- Takes the drive from a motor's worm and passes it on to a spur gear, in a closed, greased gearbox.
- Datum: the gearbox's middle plane; x runs outward along this part's steel axle.
- The axle's journal is 1.0 mm, from a shoulder at x = 2.9 mm to the housing wall at 8.9 mm.
- Worm: acetal, single start, module 0.3, pitch radius 1.4 mm. Its axis crosses at right angles at x = 3.6 mm, 4.48 mm below. Reduction 20 to 1.
- Next gear: 20 teeth, module 0.3, profile shift -0.1, tip radius 3.27 mm, on a parallel axle 4.4 mm away. Its teeth lie from x = 4.7 to 6.0 mm. Reduction 20 to 9.
- The roof is 3.5 mm above the axle.
- About 1,450 rpm; 3 mN m when stalled.
- 4,000 a year.

One moulding carries both sets of teeth: 20 for the worm and 9 for the next gear. PA6 runs well against the acetal worm and on a steel journal, with grease.

The wheel's teeth are straight, so the whole piece draws from a simple mould. The price is a small contact with the worm, 0.4 mm off the wheel's middle. At 3 mN m the tooth force is only 1 N.

The wheel is 1.4 mm wide and ends at x = 4.3 mm, 0.4 mm short of the next gear, which overlaps it. Its tip radius of 3.3 mm clears the roof by 0.2 mm. The pinion has a profile shift of +0.4 to strengthen its roots. It runs on to x = 8.6 mm and ends in a thrust ring 0.2 mm high, so a smooth face meets the wall instead of tooth ends.

The bore is 1.12 mm, for 0.12 mm of running clearance. The gate sits in a sunk ring in the inner face.

The model, in build123d:

```python
"""Worm wheel. Wheel and pinion in one, both straight so that they draw from one mould; the worm bears 0.4 off the wheel's middle. The origin lies over the worm, at the brief's x = 3.6; z runs outward along the axle, as the brief's x does."""

from math import acos, cos, pi, radians, sin, tan
from build123d import *

SIDES = (-1, 1)  # left, right
CORNER_R = 0.3  # default radius in face_on; no corner of this part is rounded
UP = (Align.CENTER, Align.CENTER, Align.MIN)
RUNNING = 0.12
MODULE, PRESSURE_ANGLE = 0.3, 20
WHEEL_TEETH, PINION_TEETH = 20, 9
PINION_SHIFT = 0.4
PINION_TIP_R = 1.73
DEDENDUM = 1.35
THINNING = 0.04
AXLE_D = 1
GEAR_BORE = AXLE_D + RUNNING
WORM_FACE = 1.4
GEAR_END_X = 8.6
THRUST_R, THRUST_H = 1, 0.2  # the ring on a pinion's end that runs on the wall
WELL_R, WELL_DEPTH = (1.3, 2.1), 0.35  # the sunk web of each wheel, which takes the gate's stub
MOTOR_X = 3.6


def face_on(plane, points, rounded=(), radius=CORNER_R):
    """A polygon, with some of its corners rounded."""
    with BuildSketch(plane) as outline:
        Polygon(*points, align=None)
        if rounded:
            fillet([v for v in outline.vertices() if any((Vector(v) - Vector(*at)).length < 0.001 for at in rounded)], radius)
    return outline.sketch


def turned(profile, rounded=()):
    """An (r, z) outline revolved about z, with some of its corners rounded."""
    with BuildPart() as body:
        revolve(face_on(Plane.XZ, profile, rounded), Axis.Z)
    return body.part


def gear_face(teeth, shift, z, turn=0, tip=None):
    """An involute outline at height z, with a tooth on the x axis before it is turned."""
    pitch_r, alpha = MODULE * teeth / 2, radians(PRESSURE_ANGLE)
    base, root, tip = pitch_r * cos(alpha), pitch_r + (shift - DEDENDUM) * MODULE, tip or pitch_r + (shift + 1) * MODULE
    involute = lambda angle: tan(angle) - angle
    thick = MODULE * (pi / 2 + 2 * shift * tan(alpha)) - THINNING
    half = lambda r: thick / 2 / pitch_r + involute(alpha) - involute(acos(min(base / r, 1)))
    at = lambda r, angle: (r * cos(angle), r * sin(angle))
    with BuildSketch(Plane.XY.offset(z)) as outline:
        with BuildLine():
            for k in range(teeth):
                middle, step = radians(turn) + 2 * pi * k / teeth, 2 * pi / teeth
                for way in SIDES:
                    Line(at(root, middle + way * half(base)), at(base, middle + way * half(base)))
                    ThreePointArc(*[at(r, middle + way * half(r)) for r in (base, base + 0.4 * (tip - base), tip)])
                ThreePointArc(at(tip, middle - half(tip)), at(tip, middle), at(tip, middle + half(tip)))
                ThreePointArc(at(root, middle + half(base)), at(root, middle + step / 2), at(root, middle + step - half(base)))
        make_face()
    return outline.sketch


def bore_through(d, z0, z1):
    """A bore on the z axis with a lead-in at each end."""
    r = d / 2
    return turned([(0, z0), (r + 0.1, z0), (r, z0 + 0.15), (r, z1 - 0.15), (r + 0.1, z1), (0, z1)])


def gate_well(z):
    """The sunk web in a wheel's inner face, which lies at z."""
    hub, rim = WELL_R
    return turned([(hub - 0.05, z), (rim + 0.05, z), (rim - 0.05, z + WELL_DEPTH), (hub + 0.05, z + WELL_DEPTH)])


def pinion(z0, z1):
    """Nine teeth from z0 to z1, and beyond them the thrust ring."""
    with BuildPart() as teeth:
        extrude(gear_face(PINION_TEETH, PINION_SHIFT, z0, tip=PINION_TIP_R), amount=z1 - z0)
        with Locations((0, 0, z1)):
            Cone(THRUST_R, THRUST_R - 0.05, THRUST_H, align=UP)
    return teeth.part


end = GEAR_END_X - MOTOR_X
with BuildPart() as gear:
    extrude(gear_face(WHEEL_TEETH, 0, -WORM_FACE / 2), amount=WORM_FACE)
    add(pinion(WORM_FACE / 2, end))
    add(bore_through(GEAR_BORE, -WORM_FACE / 2, end + THRUST_H), mode=Mode.SUBTRACT)
    add(gate_well(-WORM_FACE / 2), mode=Mode.SUBTRACT)

result = gear.part
```
